Design the running surface of a lunar rover's wheel. Two spun aluminium discs, 343.8 mm across, carry it. Their rims are flat rings 2 mm thick, whose outer faces lie 37 mm either side of the wheel's middle plane. Tread and discs become one closed, welded wheel.

A wheel normally carries 32 N on the Moon. In tests on Earth it may stand on a single stone with 590 N, midway between the discs. It rolls through abrasive dust and over laid glass strips, which it must not chip. It goes from air to vacuum at launch.

Nothing may reach further than 180 mm from the axle's centre, because the blade stands close ahead. Twelve a year.

At twelve a year a hoop from strip is the cheapest round tread: laser-cut 5052, rolled and butt-welded. This alloy rolls without cracking and welds to the discs.

The hoop is 344 mm inside, which leaves the discs 0.2 mm of play. It is 76 mm wide and stands 1 mm past each disc, as a ledge for the weld.

It is 4 mm thick. On a stone the tread spans 70 mm between the discs, whose 2 mm rims are too limp to clamp its edges. Taking a band 60 mm long with edges free to tilt, 590 × 70 / 4 = 10,325 N mm on 160 mm³ gives 65 MPa, under the roughly 90 MPa at which metal softened by welding yields. A 3 mm strip has only 90 mm³: at 115 MPa it is 25 MPa over, and a stone under the butt weld can dent it. The outside comes to 352 mm, so the tread reaches 176 mm from the axle's centre, within the 180 mm allowed.

The outside is smooth, since cleats would chip the glass; the price is grip. One 4 mm hole vents the closed rim, which would otherwise hold a full atmosphere in vacuum.

The model, in FreeCAD:

```python
"""Tread."""

import FreeCAD as App
import Part
from FreeCAD import Vector

WHEEL_D = 352
WHEEL_W = 76
TREAD_T = 4  # at 3, a stone under the butt weld can dent it
VENT_D = 4

base = Vector(0, 0, -WHEEL_W / 2)
tread = Part.makeCylinder(WHEEL_D / 2, WHEEL_W, base)
tread = tread.cut(Part.makeCylinder(WHEEL_D / 2 - TREAD_T, WHEEL_W, base))
tread = tread.cut(Part.makeCylinder(VENT_D / 2, 2 * TREAD_T, Vector(0, WHEEL_D / 2 + 1, 0), Vector(0, -1, 0)))  # vent of the hollow rim

result = tread
Part.show(result)
```
